- Earths a drive tray to the side wall of its bay, from before the connector mates until after it parts.
- Datum, mm: floor of a shallow seat in the tray's rail, z outwards, x towards the tray's rear.
- Seat: x = -19 to 6.5, 17 wide. Two 2.1 holes through the rail at x = 3, 10 apart across the seat.
- The bay's wall stands 0.35 to 0.85 above the seat's floor, as the tray moves sideways in its play.
- On insertion the wall arrives from the +x end; on removal it leaves the same way.
- On one of the three places, two light guides lie flush in the seat's floor and must stay covered.
- 500 insertions without losing pressure.
- Three a tray, 600,000 a year.

The gap varies by 0.5 mm, so the contact needs a long, soft travel. An arched leaf of 0.1 mm stainless 301 strip, from a progressive die, gives it. Its crest stands 1.9 above the seat's floor and is pressed by 1.0 to 1.5 mm.

The crest has a 6 mm radius. Even rolled completely flat it would strain by 0.05 / 6.05 = 0.8%, and the wall stops short of that. Whether it keeps its pressure over 500 insertions is to be tested.

The flat root is fixed at the rear through two 2.1 holes, so the arriving wall climbs a gentle 11-degree slope. The front end is loose and slides in the seat as the arch flattens, with 2 mm of room where it needs under 0.5.

A slit of 0.8 splits the 16 mm leaf into two fingers that press independently.

The model, in OpenSCAD:

```openscad
// Side contact. An arched leaf of two fingers; its root lies on z = 0.

$fn = 96;
BEND_STEPS = 24;  // facets along each bend

GAP = 0.5;
LEAF_HOLE = 2.1;
LEAF_EYELETS = [-5, 5];  // holes for two eyelets, the same in leaf and rail
LEAF_T = 0.1;
LEAF_R = 0.6;
SLIT = 0.8;
CONTACT_W = 16;
CONTACT_ROOT = 6;
CONTACT_CREST = 10;
CONTACT_SPAN = 17;
CONTACT_RISE = 2;
CONTACT_RADII = [6, LEAF_R];  // crest and root; the bay's wall flattens the wide crest only in part
CONTACT_HOLES = [for (v = LEAF_EYELETS) [CONTACT_ROOT / 2, v]];

contact_line = [
    [-CONTACT_SPAN, LEAF_T / 2],
    [-CONTACT_CREST, CONTACT_RISE],
    [0, LEAF_T / 2],
    [CONTACT_ROOT, LEAF_T / 2]
];

function unit(v) = v / norm(v);
function reversed(list) = [for (i = [len(list) - 1 : -1 : 0]) list[i]];

// The point to the left of p, seen along the line from a to b.
function beside(p, a, b, thickness) =
    let (d = unit(b - a))
    p + [-d.y, d.x] * thickness / 2;

// The left face's arc where the strip bends at p, between a and b.
function bend(a, p, b, thickness, radius) =
    let (
        r = radius + thickness / 2,
        u = unit(a - p),
        v = unit(b - p),
        half = acos(u * v) / 2,
        centre = p + unit(u + v) * r / sin(half),
        // the left face is the outer one where the strip bends to the right
        side = sign(cross(u, v)),
        r_side = r + side * thickness / 2,
        start = atan2(-side * u.x, side * u.y),
        sweep = -side * (180 - 2 * half)
    )
    [for (i = [0 : BEND_STEPS])
        let (angle = start + sweep * i / BEND_STEPS)
        centre + r_side * [cos(angle), sin(angle)]];

// The left face of a strip: its start, the arc of each bend, and its end.
function left_side(middle, thickness, radii) =
    let (last = len(middle) - 1)
    [
        beside(middle[0], middle[0], middle[1], thickness),
        for (i = [1 : last - 1])
            each bend(middle[i - 1], middle[i], middle[i + 1], thickness, radii[i - 1]),
        beside(middle[last], middle[last - 1], middle[last], thickness)
    ];

// The section of a strip along a middle line, bent to one inside radius for each corner.
module strip(middle, thickness, radii) {
    polygon(concat(
        left_side(middle, thickness, radii),
        left_side(reversed(middle), thickness, reversed(radii))
    ));
}

module slit() {
    translate([(GAP - 2 * CONTACT_SPAN) / 2, 0, 0])
        cube([GAP + 2 * CONTACT_SPAN, SLIT, 4 * CONTACT_RISE], center = true);
}

module holes() {
    for (p = CONTACT_HOLES)
        translate(p)
            cylinder(d = LEAF_HOLE, h = 4 * CONTACT_RISE, center = true);
}

module contact() {
    difference() {
        rotate([90, 0, 0])
            linear_extrude(height = CONTACT_W, center = true)
                strip(contact_line, LEAF_T, CONTACT_RADII);
        slit();
        holes();
    }
}

contact();
```
